In a robot joint's brake, a star is clamped between two friction rings so that it can slip under shock. You design the pressure ring on the spring's side. It turns with the motor shaft, which is Ø24 with one flat 11 mm from the axis, and must slide along it as the linings wear. A friction ring, Ø32.5 outside and Ø24.5 inside, is bonded to one face. A disc spring, Ø36 outside and Ø24.4 inside, presses on the other face with its outer edge, at 380 N. The brake slips at up to 4.9 N m, half of it through this part, at up to 2,020 rpm. There is room for Ø40 and 2 mm of thickness. Yearly need: 6,000.

The part has to stay flat under an offset load and carry torque on one small flat. The spring presses at a radius of 18 mm while the lining supports it at about 14 mm, so the ring is steel, 1.5 mm thick. That doesn't keep it flat: at 140 GPa for sintered steel, an evenly borne 380 N would dish it by about 0.06 mm across the lining's 4 mm, and even 2 mm of thickness would leave over 0.02 mm. A new lining therefore bears near its outer edge, at up to 16.25 mm instead of 14.25, and at 380 N the brake could slip at up to 5.6 N m instead of 4.9. I therefore ask the spring's designer for one of 330 N, 0.6 mm thick and 1.62 mm high when free, with the same fitted height of 0.95 mm, so that this ring and the shaft stay as they are. The brake then slips at 4.83 N m at most, and with friction at its lowest, 0.35, it still holds 3.3 N m, where the arm's full load asks 2.5.

Its D-shaped bore has 0.1 mm of play all round and slides freely. Half the slip torque, 2.42 N m, bears on one end of the flat, 4.8 mm off centre: about 500 N on a 1.5 mm edge. That is why it is hardened.

Pressing and sintering give the D bore without broaching. Grinding both faces afterwards makes them parallel, so that the lining bears evenly all the way round, though not across its width. The outside is Ø36.6, just past the spring's edge.

CAD program (OpenSCAD, mm):

```openscad
// Large clutch plate.

$fn = 96;

journal = 12.5;
tail = journal - 0.5;
STAR_PLAY = 0.1;
CLUTCH_FACE = 6;
CLUTCH_PLATE = 1.5;
CLUTCH_FLAT = 1;

// A circle with a flat on +x.
module flatted(radius, flat) {
    difference() {
        circle(radius);
        translate([flat, -radius]) square([radius, 2 * radius]);
    }
}

module clutch_bore() {
    flatted(tail + STAR_PLAY, tail - CLUTCH_FLAT + STAR_PLAY);
}

linear_extrude(CLUTCH_PLATE)
    difference() {
        circle(tail + CLUTCH_FACE + 0.3);
        clutch_bore();
    }
```
